We need the trigger for a pellet implant gun, pulled by four gloved fingers. Take the centre of its 3 mm hinge pin as datum, x forward, y up, z from the middle plane, in mm.

The gun's frame gives a 12.5 wide opening, narrowing to 6.1 wide within 5 mm of the hinge pin. The trigger swings back 15°. On the way it must pass two fixed round bosses, one from each side, up to 7.4 across, at (−41.7, −42.7) from the hinge. Between them turns a lever, 2 thick, lying between z −0.7 and 1.3. Its long arm reaches up behind the hinge, and at full squeeze its front edge comes to 5.7 from the hinge pin's centre.

The trigger pushes a link, 8 wide and 1.5 thick, lying between z 1.4 and 3.0. The link's joint is at (−28, −68.8) with the trigger at rest, on a slotted spring pin 1/8 × 7/16 inch, and the link leads off to the rear. Worst load: 250 N from the fingers, 51 below the hinge, which puts 174 N on the link's pin. Rain and disinfectant. 10,000 a year.

A trigger that straddles a link and passes two bosses wants to be a channel, open at the rear. Die cast zinc gives that shape in one shot, with one slide for the channel, drafted 1° a side. It is chromed afterwards.

The body is 12 mm thick, 0.25 mm clear of the frame on each side, and the tongue at the hinge is 5.6 mm for the same play. At the link's pin the cheeks are about 2.3 mm thick, and the pin bears on about 1.8 mm of each: 174 / (2 × 1.8 × 3.2) = 15 MPa of bearing pressure on average. The 11.1 mm pin ends about 0.45 mm below each face, where fingers don't feel it.

In the trigger's own frame the bosses travel to about (−29, −52) at full squeeze. A 12 mm wide opening in both cheeks, running out to the rear, leaves them at least 1.5 mm there. The front edge curls forward at the foot, which keeps the little finger from slipping off. Both pin holes are drilled in one jig, since their distance sets the stroke.

The part in FreeCAD (millimetres):

```python
"""Trigger."""

import FreeCAD as App
import Part
from FreeCAD import Vector
from math import atan2, copysign, cos, degrees, radians, sin, sqrt, tan

ROOT_R = 0.4
DRAFT = 2
PIVOT_D = 3
EYE_D = 7.8
TRIGGER_HALF = 6
TONGUE_HALF = 2.8
TRIGGER_OUTLINE = [(-7.5, -4.9, 0), (-56.2, -100, 0), (-8.5, -100, 0), (-15.3, -83.5, 14), (-1.3, -11, 20), (-1, -4.9, 0)]
FOOT_CENTRE, FOOT_R, FOOT_BAND, TOE_R, TRIGGER_EDGE_R = (-19, -9), 85, 5.5, 2.5, 1.8
OPENING_AT, OPENING_D = (-28.7, -52.2), 12
DRIVE_AT = (-28, -68.8)
DRIVE_D = 3.2
CHANNEL = [(-4.6, -4, 0), (-4.6, -7, 0), (-3.6, -11.5, 0), (-17.5, -83.5, 0), (-14.5, -91.9, 1), (-30, -92.2, 70),
           (-70, -79.5, 0), (-70, 30, 0)]
CHANNEL_HALF, SLIDE_HEADING, SLIDE_DRAFT = 3.75, 155, 1
PIN_PLAY = 0.1

UP = Vector(0, 0, 1)


def slope(angle):
    return tan(radians(angle))


def polar(length, angle, start=(0, 0)):
    return (start[0] + length * cos(radians(angle)), start[1] + length * sin(radians(angle)))


def heading(a, b):
    return degrees(atan2(b[1] - a[1], b[0] - a[0]))


def unit(v):
    return v * (1 / v.Length)


def outline(corners):
    """The edges of a closed outline from corners (x, y, radius)."""
    points = [Vector(x, y, 0) for x, y, radius in corners]
    count = len(corners)
    rounds = []
    for i, corner in enumerate(points):
        radius = corners[i][2]
        back = unit(points[i - 1] - corner)
        ahead = unit(points[(i + 1) % count] - corner)
        half = back.getAngle(ahead) / 2
        reach = radius / tan(half)
        middle = corner + unit(back + ahead) * (radius / sin(half) - radius)
        rounds.append((corner + back * reach, middle, corner + ahead * reach))
    edges = []
    for i, (start, middle, end) in enumerate(rounds):
        if corners[i][2]:
            edges.append(Part.Arc(start, middle, end).toShape())
        edges.append(Part.LineSegment(end, rounds[(i + 1) % count][0]).toShape())
    return edges


def inset_corners(corners, inset):
    """Counterclockwise corners moved inward, with their rounds kept concentric."""
    points = [Vector(x, y, 0) for x, y, radius in corners]
    moved = []
    for i, corner in enumerate(points):
        before = unit(corner - points[i - 1])
        after = unit(points[(i + 1) % len(points)] - corner)
        n1, n2 = UP.cross(before), UP.cross(after)
        p = corner + (n1 + n2) * (inset / (1 + n1.dot(n2)))
        radius = corners[i][2]
        if radius:
            radius -= copysign(inset, before.cross(after).z)
        moved.append((p.x, p.y, radius))
    return moved


def trigger_side(inset, z):
    """The trigger's side view, with spare material behind the rear edge."""
    corners = inset_corners(TRIGGER_OUTLINE, inset)
    centre = Vector(*FOOT_CENTRE, 0)
    foot_r, toe_r = FOOT_R - inset, TOE_R - inset

    # The toe's round touches the front edge and the foot
    low, high = Vector(*corners[2][:2], 0), Vector(*corners[3][:2], 0)
    down = unit(low - high)
    inward = down.cross(UP)
    start = high + inward * toe_r
    nearest = start + down * (centre - start).dot(down)
    toe = nearest + down * sqrt((FOOT_R - TOE_R) ** 2 - (nearest - centre).Length ** 2)
    outward = unit(toe - centre)
    toe_front = toe - inward * toe_r
    toe_foot = toe + outward * toe_r
    toe_middle = toe + unit(outward - inward) * toe_r

    heel_way = Vector(*polar(1, 245), 0)
    heel = centre + heel_way * foot_r
    foot_middle = centre + unit(heel_way + outward) * foot_r

    edges = outline([(corners[0][0] - 5, corners[0][1], 0), (heel.x, heel.y, 0), (toe_front.x, toe_front.y, 0)]
                    + corners[3:])
    edges[1:2] = [
        Part.Arc(heel, foot_middle, toe_foot).toShape(),
        Part.Arc(toe_foot, toe_middle, toe_front).toShape(),
    ]
    wire = Part.Wire(edges)
    wire.translate(UP * z)
    return wire


def behind_rear(inset, z):
    """The area behind the long rear edge."""
    corners = inset_corners(TRIGGER_OUTLINE, inset)
    top, bottom = Vector(*corners[0][:2], z), Vector(*corners[1][:2], z)
    top = top + (top - bottom) * 0.1
    back = Vector(-30, 0, 0)
    return Part.makePolygon([top, bottom, bottom + back, top + back, top])


def trigger_channel():
    """The room between the trigger's cheeks, which widens toward the rear."""
    front, rear = -20, 110
    front_half = CHANNEL_HALF - 0.3 + front * slope(SLIDE_DRAFT)
    rear_half = CHANNEL_HALF - 0.3 + rear * slope(SLIDE_DRAFT)
    along = Vector(*polar(1, SLIDE_HEADING), 0)
    across = Vector(*polar(1, SLIDE_HEADING + 90), 0)
    origin = Vector(*CHANNEL[3][:2], 0) - across * 120
    section = [(front, -front_half), (rear, -rear_half), (rear, rear_half), (front, front_half), (front, -front_half)]
    wedge = Part.Face(Part.makePolygon([origin + along * x + UP * z for x, z in section])).extrude(across * 240)

    room = Part.Face(Part.Wire(outline(CHANNEL))).extrude(UP * (2 * TRIGGER_HALF))
    room.translate(UP * -TRIGGER_HALF)
    room = room.common(wedge)
    edges = []
    for e in room.Edges:
        c = e.CenterOfMass
        if abs(c.z) > 1 and c.y < CHANNEL[0][1] and c.x > CHANNEL[-1][0] + 1:
            edges.append(e)
    return room.makeFillet(ROOT_R, edges)


def trigger_casting():
    inset = TRIGGER_HALF * slope(DRAFT)
    body = Part.makeLoft([trigger_side(0, 0), trigger_side(inset, TRIGGER_HALF)], True, True)
    body = body.cut(Part.makeLoft([behind_rear(0, 0), behind_rear(inset, TRIGGER_HALF)], True, True))
    # The top edge and the long rear edge stay sharp
    edges = [e for e in body.Edges
             if e.BoundBox.ZMin > TRIGGER_HALF - 0.1 and e.BoundBox.YLength > 0.1 and e.Length < 80]
    body = body.makeFillet(TRIGGER_EDGE_R, edges)
    # A shallow band along the foot
    centre = Vector(*FOOT_CENTRE, 0)
    section = [(FOOT_R - FOOT_BAND, TRIGGER_HALF + 1), (FOOT_R - FOOT_BAND, TRIGGER_HALF - 0.1),
               (FOOT_R + 1, TRIGGER_HALF - 0.5), (FOOT_R + 1, TRIGGER_HALF + 1),
               (FOOT_R - FOOT_BAND, TRIGGER_HALF + 1)]
    band = Part.Face(Part.makePolygon([centre + Vector(r, 0, z) for r, z in section])).revolve(centre, UP, 360)
    # The opening that passes round the lever's bosses
    angle = heading((0, 0), OPENING_AT) - 90
    left = Vector(*polar(OPENING_D / 2, angle + 90, OPENING_AT), 0)
    end = Vector(*polar(OPENING_D / 2, angle + 180, OPENING_AT), 0)
    right = Vector(*polar(OPENING_D / 2, angle - 90, OPENING_AT), 0)
    out = Vector(*polar(OPENING_D, angle), 0)
    opening = Part.Face(Part.Wire([
        Part.Arc(left, end, right).toShape(),
        Part.LineSegment(right, right + out).toShape(),
        Part.LineSegment(right + out, left + out).toShape(),
        Part.LineSegment(left + out, left).toShape(),
    ])).extrude(UP * TRIGGER_HALF)
    # Tongue
    eye = Part.makeCylinder(EYE_D / 2, TONGUE_HALF)
    neck = [(-3.6, 0), (-4.5, -7), (-2, -7), (-1.3, -4.9), (0, -3), (-3.6, 0)]
    neck = Part.Face(Part.makePolygon([Vector(x, y, 0) for x, y in neck])).extrude(UP * TONGUE_HALF)

    half = body.cut(band).cut(opening).fuse(eye.fuse(neck)).removeSplitter()
    whole = half.fuse(half.mirror(Vector(0, 0, 0), UP)).removeSplitter()
    return whole.cut(trigger_channel())


result = trigger_casting()
for (x, y), diameter in [((0, 0), PIVOT_D + PIN_PLAY), (DRIVE_AT, DRIVE_D)]:
    result = result.cut(Part.makeCylinder(diameter / 2, 2 * TRIGGER_HALF + 2, Vector(x, y, -TRIGGER_HALF - 1)))
result = result.removeSplitter()
Part.show(result)
```
